People work beside our blower, so the air noise at both ports has to be damped. Each port has a cast silencer casing with a perforated tube through it. Design the sound-absorbing filling between tube and casing.

- The casing's inside is 94 × 70 mm at the open end, with flat sides and roof, sloping shoulders between them (19 mm wide and 12.6 mm high) and a shallow keel. The roof is 34 mm above the air axis. Every wall leans inward by 1°.
- The filling has 173.5 mm of length, starting 3.5 mm inside the open end.
- The tube is 52 mm in outside diameter, on the air axis, and needs the filling to hold it there.
- Two M6 screws run the full length, 82 mm apart across the axis. They lie 18° from the width, in one casing clockwise and in the other anticlockwise. They are pushed in from the far end and must find their threads.
- The machine's metal may reach 110 °C.
- The blower takes in air of up to 40 °C and raises its pressure by 0.5 bar.
- The filling is replaced in service.
- We use 6,000 a year.

Open-cell foam damps sound, holds the tube and can be pushed into a tapered casing. A melamine grade for 150 °C leaves 40 K above the hottest metal. The air in the outlet silencer may be hotter still: 0.5 bar heats it by 38 K without losses, and by about 96 K at the 40% efficiency that is usual for side channel blowers. From 40 °C that makes about 136 °C and leaves only 14 K, so the outlet air must be measured at full pressure before this grade is settled.

The block has one section over its whole 173 mm, so it is simply cut to length from a profile. At 93 × 69 mm it enters the mouth with 0.5 mm clearance on each side. The casing then narrows, and at the far end it squeezes the foam by about 2.6 mm a side. That keeps the block from shaking without glue, so it can be pulled out again.

The 52 mm bore fits the tube. Round it the foam is 20.5 mm thick at the sides and 7.5 mm under the roof, which is all the casing allows.

Two 6.6 mm holes guide the long screws to their threads. The outline is symmetrical left to right, so turning the block end for end mirrors the hole positions. One part therefore serves both silencers.

The part in CadQuery (millimetres):

```python
"""Absorber."""

import cadquery as cq

CLEAR = {5: 5.5, 6: 6.6, 8: 9}
SECTION = [(50, 23, 6), (29, 37, 6), (-29, 37, 6), (-50, 23, 6), (-50, -23, 6), (0, -41, 30), (50, -23, 6)]
CASING_L, CASING_WALL, CASING_END, TIE_R, TIE_ANGLE = 182, 3, 5, 41, 18
CASING_DEPTH = CASING_L - CASING_END
PILOT_H = 4
MESH_R = 26
MESH_L = CASING_DEPTH - PILOT_H
UP = cq.Vector(0, 0, 1)


def outline(points):
    """A face through (x, y) corners; a third number rounds that corner."""
    corners = [p[:2] for p in points]
    s = cq.Sketch().polygon(corners + corners[:1])
    for p in points:
        if len(p) > 2:
            s = s.reset().vertices(cq.selectors.NearestToPointSelector((*p[:2], 0))).fillet(p[2])
    return s.reset()


def casing_mouth(play=0):
    """The corners of a casing's inside at its open end, or of what goes in with this play."""
    corners, inset, points = [], CASING_WALL + play, [cq.Vector(*p[:2]) for p in SECTION]
    for before, at, after, (_, _, r) in zip(points[-1:] + points, points, points[1:] + points, SECTION):
        a, b = (UP.cross(side).normalized() for side in (at - before, after - at))
        corner = at + (a + b) * (inset / (1 + a.dot(b)))
        corners.append((corner.x, corner.y, r + 1.5 - inset))
    return corners


def absorber():
    """It fills the casing from mesh to wall and guides the tie screws; the casing's taper squeezes it.

    z = 0 is the block's own end, not the casing's open end; the roof is toward +y.
    """
    return (
        cq.Workplane("XY")
        .placeSketch(outline(casing_mouth(0.5)))
        .extrude(MESH_L)
        .faces(">Z")
        .workplane(origin=(0, 0, 0))
        .hole(2 * MESH_R)
        .faces(">Z")
        .workplane(origin=(0, 0, 0))
        .polarArray(TIE_R, TIE_ANGLE, 360, 2)
        .hole(CLEAR[6])
    )


result = absorber()
```
